Two driven wheels under a small floor robot must swivel without end about a vertical axis, and this part holds their axle, guides the drive spindle and carries 2.3 N of weight, and up to 27 N with which the axle pushes sideways when the robot is shoved. With z up from the floor on the swivel axis, the 3 mm axle runs along x at z = 12 with wheel hubs from x = ±13.1 outward and a 15.9 mm gear inside that reaches x = 10.9; the 3 mm spindle rises from z = 15.6 with a 10.1 mm pinion up to z = 20.1, and the fixed housing offers a greased bore from z = 23.5 to 37, 5.93 mm wide at its foot and 5.65 at its top, over a washer 1 mm thick with a 6.5 mm bore. Above that bore the spindle carries the hub of a worm wheel from z = 37.2, and the housing's lid holds its upper bearing from z = 41.6. A cover closes it from below at z = 12 with screws at (0, ±16), the well round it is 53 mm wide, and 200,000 are needed a year.

Axle, spindle and swivel all run on this piece, so it is moulded in acetal and is its own bearing three times over.

A block of 26 x 20 holds a chamber of 22 x 17 for the gears. Its 2 mm end walls carry the upper halves of the axle's bearings, which take the weight. Parting the mould at the axle's height lets chamber and half bearings come out without slides.

The neck on top follows the taper of the housing's bore, about 5.8 to 5.5 across, and keeps 0.15 of play over its whole length. The axle's 27 N bends its foot with at most 27 × 11.5 = 310 N mm, or 18 MPa. The washer sits on the flat roof round the neck, whose root fillet of 0.3 fits inside the washer's bore.

The spindle bears in a 3.15 hole from z = 20.5 to 25, close to the pinion. Above that the hole widens. Two screw bosses, joined to the block by webs, plug 0.8 into the cover.

The model, in FreeCAD:

```python
"""Carrier. Gear chamber with the neck that swivels in the gearbox"""

import math
import FreeCAD as App
import Part
from FreeCAD import Vector

THIN = 1.5  # inner mouldings
FINE_DRAFT = 0.6  # degrees, on ribs and in bores
ROOT_R = THIN / 2  # inside corners between walls
SMALL_ROOT_R = 0.3  # where a mating piece lies close by
PILOT = 1.8
BOSS = 4.6
SPIGOT, SPIGOT_PLAY = 0.8, 0.25  # a boss enters its mate so far
SHAFT_D = 3
RUN_FIT = 0.15
RUN_BORE = SHAFT_D + RUN_FIT
TYRE_D = 24
AXLE_Z = TYRE_D / 2
CARRIER_D = 50
CARRIER_TOP = 22.5
CHAMBER, CHEEK = (22, 17), 2  # round the crown gear; its end walls are the axle's bearings, and its roof is as thick
HOUSING = (CHAMBER[0] + 2 * CHEEK, CHAMBER[1] + 2 * THIN)
CARRIER_BOSS_H = 7.5
CARRIER_SPOTS = [(0, -16), (0, 16)]
JOURNAL_TOP = 37
NECK_D, NECK_TOP = 5.5, JOURNAL_TOP + 0.1  # neck and bore have the same draft
SPINDLE_SEAT = 25  # the spindle bears in the neck up to here, next to the pinion, and in the lid


def tan(degrees):
    return math.tan(math.radians(degrees))


CENTRE = [(0, 0)]


def column(spots, d, root, tip, draft=FINE_DRAFT):
    """Round bosses or cored holes along z: d across at the tip, wider by the draft at the root."""
    height = abs(tip - root)
    radii = d / 2 + height * tan(draft), d / 2
    if tip < root:
        radii = radii[::-1]
    feet = [Vector(x, y, min(root, tip)) for x, y in spots]
    if draft:
        return [Part.makeCone(radii[0], radii[1], height, foot) for foot in feet]
    return [Part.makeCylinder(d / 2, height, foot) for foot in feet]


def lead_in(spots, d, mouth, way, size=0.3):
    """Chamfers the mouth of holes that run from there up (way 1) or down (-1)."""
    return column(spots, d - 0.2, mouth, mouth + way * (size + 0.1), 45)


def outline(size, z, r=0):
    """A rectangle round the z axis, with corners of radius r."""
    x, y = size[0] / 2 - r, size[1] / 2 - r
    if not r:
        return Part.makePolygon([Vector(x, -y, z), Vector(x, y, z), Vector(-x, y, z), Vector(-x, -y, z), Vector(x, -y, z)])
    up = Vector(0, 0, 1)
    return Part.Wire([
        Part.makeLine(Vector(x + r, -y, z), Vector(x + r, y, z)),
        Part.makeCircle(r, Vector(x, y, z), up, 0, 90),
        Part.makeLine(Vector(x, y + r, z), Vector(-x, y + r, z)),
        Part.makeCircle(r, Vector(-x, y, z), up, 90, 180),
        Part.makeLine(Vector(-x - r, y, z), Vector(-x - r, -y, z)),
        Part.makeCircle(r, Vector(-x, -y, z), up, 180, 270),
        Part.makeLine(Vector(-x, -y - r, z), Vector(x, -y - r, z)),
        Part.makeCircle(r, Vector(x, -y, z), up, 270, 360),
    ])


def slab(size, root, tip, r=0, draft=FINE_DRAFT):
    """A drafted wall, block or pocket with corners of radius r, of the given size at its tip."""
    grow = abs(tip - root) * tan(draft)
    wide = [v + 2 * grow for v in size]
    return Part.makeLoft([outline(wide, root, r + grow if r else 0), outline(size, tip, r)], True, True)


def rounded_at(body, z, radius=ROOT_R):
    """A block, or the room for a pocket, with its edges on the level z rounded."""
    return body.makeFillet(radius, [e for e in body.Edges if abs(e.CenterOfMass.z - z) < 0.01])


ceiling, boss_top = CARRIER_TOP - CHEEK, AXLE_Z + CARRIER_BOSS_H
lean = 2 * (CARRIER_TOP - AXLE_Z) * tan(FINE_DRAFT)

carrier = rounded_at(slab([v - lean for v in HOUSING], AXLE_Z, CARRIER_TOP, 3), CARRIER_TOP, CHEEK / 2 + THIN)
bosses = column(CARRIER_SPOTS, BOSS, AXLE_Z, boss_top)
spigots = column(CARRIER_SPOTS, BOSS - SPIGOT_PLAY, AXLE_Z, AXLE_Z - SPIGOT, 7)
web = slab((2, math.dist(*CARRIER_SPOTS)), AXLE_Z, boss_top - 0.5)
carrier = carrier.fuse(bosses + spigots + [web]).removeSplitter()
corners = [e for e in carrier.Edges if e.BoundBox.ZLength > 5 and 0.9 < abs(e.CenterOfMass.x) < 1.2]
carrier = carrier.makeFillet(ROOT_R, corners)  # where the web meets wall and bosses

chamber = rounded_at(slab([v - lean for v in CHAMBER], AXLE_Z, ceiling, THIN), ceiling, CHEEK / 2)
carrier = carrier.cut(chamber).removeSplitter()

carrier = carrier.fuse(column(CENTRE, NECK_D, CARRIER_TOP, NECK_TOP)).removeSplitter()
carrier = carrier.makeChamfer(0.3, [e for e in carrier.Edges if e.CenterOfMass.z > NECK_TOP - 0.01])
neck_root = Vector(0, 0, CARRIER_TOP)
carrier = carrier.makeFillet(SMALL_ROOT_R, [e for e in carrier.Edges if e.CenterOfMass.distanceToPoint(neck_root) < 0.01])

holes = column(CENTRE, RUN_BORE, ceiling, SPINDLE_SEAT, 0)
holes += column(CENTRE, RUN_BORE + 0.1, NECK_TOP, SPINDLE_SEAT)
holes += lead_in(CENTRE, RUN_BORE, ceiling, 1)
holes.append(Part.makeCylinder(RUN_BORE / 2, CARRIER_D, Vector(-CARRIER_D / 2, 0, AXLE_Z), Vector(1, 0, 0)))
holes += column(CARRIER_SPOTS, PILOT - 0.05, AXLE_Z - SPIGOT, boss_top - 1)
holes += lead_in(CARRIER_SPOTS, PILOT + 0.05, AXLE_Z - SPIGOT, 1)
for hole in holes:
    carrier = carrier.cut(hole)

result = carrier.removeSplitter()
Part.show(result)
```
